This pallet is the brake of a clockwork toy: a star wheel knocks it to and fro about 60 times a second, and its inertia holds back the train in any position of the toy. It swings on a fixed 2.8 mm rivet with 1.7 mm between the frame and the rivet's head; the star's shaft lies 11.5 mm below that pivot, and its seven points, 7.6 mm in radius with roots at 5.3 mm, run in a plane 0.6 to 1.4 mm from the frame. Other shafts come no nearer than 15 mm to the pivot, the blows are of the order of 1 N, little oil can be expected, and 100,000 are needed a year.

Inertia is the job, so metal belongs far from the pivot. Two round bobs of 4.2 mm radius stand 9 mm out on either side and keep within 13.3 mm of the pivot. Together they give about 2 × 0.65 g × 90 mm² = 117 g mm², most of the total.

One flat blank of 1.5 mm DC01 steel fills the gap on the rivet with 0.2 mm to spare, and covers the star's plane. The bobs sit slightly above the pivot to offset part of the noses' weight below it. The centre of mass still lies 0.24 mm below the pivot, but with 2.3 g that gives at most 0.023 N × 0.24 mm = 0.0055 N mm, about a thousandth of a blow's moment, so the piece nearly balances and gravity hardly favours one side.

The noses stand one and a half star pitches apart, 77.1 degrees about the star's shaft, so the points strike them in turn. Rounded to 0.5 mm, they end 6.86 mm from that shaft and overlap the points by 0.75 mm.

The hole is 2.95 mm, for free swinging. Piercing and blanking finish the shape; the pace it gives must be tested.

The model, in build123d:

```python
"""Pallet. The origin is on the pivot's axis, in the face toward the frame; +x points down to the star's shaft, and +y away from the frame."""

import math
from build123d import *

RUN = 0.15
STAR_TEETH = 7
STAR_CORNER = 0.5
PALLET_SPAN, PALLET_NOSE, PALLET_OFFSET, PALLET_T = 1.5, 6.7, 11.5, 1.5  # teeth between the noses; radius of their points
PALLET_INNER, PALLET_FLANK, PALLET_BACK, PALLET_BOB, PALLET_BOB_AT = 8.8, 14, 3.2, 4.2, (-0.6, 9)
PALLET_PIN = 2.8


def side(y):
    """The sketch plane at y, with the part's x and z as its axes; a negative extrusion goes toward +y."""
    return Plane.XZ.offset(-y)


def polar(radius, angle, centre=(0, 0)):
    return (centre[0] + radius * math.cos(math.radians(angle)), centre[1] + radius * math.sin(math.radians(angle)))


def pallet_outline():
    """An anchor whose two noses the star wheel throws in turn, with a bob on each side; it nearly balances on its pivot."""
    nose, star = 180 - 180 * PALLET_SPAN / STAR_TEETH, (PALLET_OFFSET, 0)
    upper = [polar(PALLET_INNER, nose + PALLET_FLANK, star), polar(PALLET_NOSE, nose, star), polar(PALLET_INNER, nose - PALLET_FLANK, star), PALLET_BOB_AT, (-PALLET_BACK, PALLET_BOB_AT[1])]
    with BuildSketch() as outline:
        Polygon(*upper, *((x, -z) for x, z in reversed(upper)), align=None)
        with Locations(PALLET_BOB_AT, (PALLET_BOB_AT[0], -PALLET_BOB_AT[1])):
            Circle(PALLET_BOB)
        fillet(outline.vertices().filter_by(lambda v: abs(v.Y) < PALLET_BOB_AT[1] - 0.1), STAR_CORNER)
    return outline.sketch


with BuildPart() as pallet:
    with BuildSketch(side(0)):
        add(pallet_outline())
        Circle((PALLET_PIN + RUN) / 2, mode=Mode.SUBTRACT)
    extrude(amount=-PALLET_T)

result = pallet.part
```
